Joins an air piston to the two links that swing a gripper's jaws. Measure from the piston end, in the closed position; it moves 8.29 forward.

- Piston: pilot bore 10, 2.5 deep; an M5 screw enters the rod by 8.8.
- Guide bushing: bore 10, front face at 19.7. A lip seal in it, 10 x 14 x 2.8, holds the air on the stem at 12.7 to 15.5.
- Links: 6 thick, 8 wide, on hardened pins 5.008 x 18 at x ±4.5, 29.58 along. They swing between 18 and 42 degrees from straight across.
- Housing: guide grooves 18 wide, 22.5 over their floors, separated by a 16 slot and ending at 44.5.
- Two inductive switches look up from below, at x −4.5, 40.5 along (open) and x 0, 30.5 along (closed). Turning them in or out should shift the switching point.
- Force 1,080 N along the rod; sideways at the pins 780 N, or 2,700 N stalled with the jaws parallel.
- Greased, 800 a year.

One piece should slide in the bushing, slide in the grooves and hold the pins, so I use 16MnCr5: stem turned, head milled, then case-hardened, ground and honed.

The stem is 9.96 mm, ground smooth for the lip seal, and its end tapers to 9.2 mm so that the lip slips over it. It meets the head in a relief with a 0.8 mm radius, which clears the grinding wheel and softens the corner. The back of the head is a cone that leads it into its guide.

The head is a T, 17.95 mm wide and 22 mm thick, so 3 mm of each side runs in a groove. On about 50 mm² of flank, 780 N gives 16 MPa, and a stall 54 MPa. Its front face stays 0.6 mm inside the housing at full stroke.

A 6.3 mm slot takes both links. The pins stand in blind holes with 2 mm vents, which let air out and a drift in. Almost 4 mm of steel stays between the two holes. Two 15 degree ramps on the underside change the gap to each switch as the rod moves, so a switch's depth sets its point.

The part in build123d (millimetres):

```python
"""Piston rod: z runs forward from its piston end, and its underside, which the switches see, faces -y."""

from math import cos, radians, sin, sqrt, tan
from build123d import *

LEAD = 0.3
M5 = 5
M5_CORE = 4.2
DRILL_POINT = 140
PIVOT_X, PIVOT_Z = 24.5, 46
PAST = 2
ROOT = 0.5
TAIL, EAR = (-7, -9), 4.5  # the link pin in the jaw's tail, and the radius round a link pin
CLEVIS = 6.3
LINK = 14
PIN_SEAT = 5.025
PIN_DRILL, PIN_FLOOR, PIN_VENT = 4.75, -7.25, 2  # the crosshead's pins stand in blind holes, vented for air and a drift
HEAD_PIN_X, HEAD_THICK, NECK = 4.5, 22, 11
HEAD_BACK, HEAD_FLOOR, HEAD_FRONT = 9.5, 7, 6  # shoulder, clevis floor and front face, from the pins
NECK_END, FLANK_START, NECK_BLEND = 5.8, 4, 4.2  # behind the pins, and the radius between them
HEAD_CONE, HEAD_ROUND = 15, 30  # the head's back is a cone, which leads it into its guide
GUIDE, GUIDE_PLAY = 18, 0.05  # the play comes off the ground crosshead, and exceeds what both widths scatter
RAMP, RAMP_ANGLE = 4, 15
REAR_RAMP, REAR_RAMP_AT = 9.5, 0.5  # it starts just ahead of the pins and runs out through the cone


def tail_pin(angle):
    """x and z of a jaw's link pin, with the jaw opened by angle from parallel.

    Here, in head_pin and for the pivot, z runs from the gripper's mounting face, 11.5 behind the closed rod's piston end.
    """
    c, s = cos(radians(angle)), sin(radians(angle))
    return PIVOT_X + TAIL[0] * c + TAIL[1] * s, PIVOT_Z - TAIL[0] * s + TAIL[1] * c


def head_pin(angle):
    """z of the crosshead's pins at that jaw angle."""
    x, z = tail_pin(angle)
    return z + sqrt(LINK**2 - (x - HEAD_PIN_X) ** 2)


FLOOR = 3
LEAD_ANGLE = 30
PISTON_LENGTH = 11
ROD_PILOT = 2.5
ROD, ROD_PLAY = 10, 0.04  # the short bushing lets the crosshead sway 0.07 each way, so that the grooves bear first
ROD_START = FLOOR + PISTON_LENGTH - ROD_PILOT
ROD_PINS = round(head_pin(-PAST) - ROD_START, 2)
ROD_SHOULDER = ROD_PINS - HEAD_BACK
ROD_RELIEF, RELIEF_WIDTH, RELIEF_RADIUS, ROD_LEAD = 9.3, 1.6, 0.8, 1  # a rounded grinding relief
ROD_THREAD, ROD_DRILL = 10.2, 12
DOWN = (Align.CENTER, Align.CENTER, Align.MAX)


def point(d):
    """Length of a drill's point."""
    return d / 2 / tan(radians(DRILL_POINT / 2))


def facing(origin, way):
    """A place on a face that looks this way; holes go in against it."""
    return Plane(origin, z_dir=way).location


def hole(d, depth, lead=0.0, pointed=False):
    """Cuts a hole at the current locations, with a lead-in chamfer and the drill's point if asked."""
    Cylinder(d / 2, depth, align=DOWN, mode=Mode.SUBTRACT)
    if lead:
        Cone(d / 2, d / 2 + lead, lead, align=DOWN, mode=Mode.SUBTRACT)
    if pointed:
        with Locations((0, 0, -depth)):
            Cone(0, d / 2, point(d), align=DOWN, mode=Mode.SUBTRACT)


def half_section(corners):
    """The sketch of a turned piece, from (diameter, z) corners."""
    with BuildSketch(Plane.XZ) as section:
        with BuildLine():
            Polyline([(d / 2, z) for d, z in corners], close=True)
        make_face()
    return section.sketch


def clevis_section(depth):
    """The slot for a link, seen along its floor; it opens toward +y."""
    with BuildSketch() as slot:
        Rectangle(CLEVIS, depth, align=(Align.CENTER, Align.MIN))
        fillet(slot.vertices().group_by(Axis.Y)[0], ROOT)
    return slot.sketch


def crosshead_outline(width=GUIDE - GUIDE_PLAY):
    """The T of the rod's head, in x and z; its flanks run in the guide grooves."""
    half = [(NECK / 2, 0), (NECK / 2, ROD_PINS - NECK_END), (width / 2, ROD_PINS - FLANK_START), (width / 2, ROD_PINS + HEAD_FRONT)]
    with BuildSketch() as outline:
        with BuildLine():
            Polyline(half + [(-x, z) for x, z in reversed(half)], close=True)
        make_face()
        corners = outline.vertices().group_by(Axis.Y)
        fillet(corners[2] + corners[3], ROOT)
        fillet(outline.vertices().group_by(Axis.Y)[1], NECK_BLEND)
    return outline.sketch


d, relief, front = ROD - ROD_PLAY, ROD_SHOULDER - RELIEF_WIDTH, ROD_PINS + HEAD_FRONT
with BuildPart() as rod:
    revolve(half_section([
        (0, 0), (d - 2 * ROD_LEAD * tan(radians(20)), 0), (d, ROD_LEAD), (d, relief),
        (ROD_RELIEF, relief + (d - ROD_RELIEF) / 2 / tan(radians(LEAD_ANGLE))), (ROD_RELIEF, ROD_SHOULDER), (HEAD_CONE, ROD_SHOULDER),
        (HEAD_ROUND, ROD_SHOULDER + (HEAD_ROUND - HEAD_CONE) / 2), (HEAD_ROUND, front), (0, front)]), Axis.Z)
    fillet(rod.edges().filter_by(GeomType.CIRCLE).filter_by_position(Axis.Z, ROD_SHOULDER - ROOT, ROD_SHOULDER + ROOT).sort_by(SortBy.RADIUS)[0], RELIEF_RADIUS)
    extrude(Plane.XZ * crosshead_outline(), HEAD_THICK / 2, both=True, mode=Mode.INTERSECT)
    extrude(Pos(0, 0, ROD_PINS - HEAD_FLOOR) * (Plane.YZ * clevis_section(HEAD_FLOOR + 2 * EAR)), HEAD_PIN_X + 2 * EAR, both=True, mode=Mode.SUBTRACT)
    with Locations([facing((x, HEAD_THICK / 2, ROD_PINS), (0, 1, 0)) for x in (HEAD_PIN_X, -HEAD_PIN_X)]):
        hole(PIN_SEAT, HEAD_THICK / 2 - PIN_FLOOR, LEAD)
        hole(PIN_DRILL, HEAD_THICK / 2 - PIN_FLOOR, pointed=True)
        hole(PIN_VENT, HEAD_THICK)
    # The ramps that the switches see
    with BuildSketch(Plane.YZ):
        with Locations(Location((-HEAD_THICK / 2, front - RAMP), -RAMP_ANGLE)):
            Rectangle(RAMP, 2 * RAMP, align=(Align.MAX, Align.MIN))
        with Locations(Location((-HEAD_THICK / 2, ROD_PINS + REAR_RAMP_AT), RAMP_ANGLE)):
            Rectangle(RAMP, REAR_RAMP, align=(Align.MAX, Align.MAX))
    extrude(amount=GUIDE, both=True, mode=Mode.SUBTRACT)
    with Locations(facing((0, 0, 0), (0, 0, -1))):
        hole(M5, ROD_THREAD, LEAD)
        hole(M5_CORE, ROD_DRILL, pointed=True)

result = rod.part
```
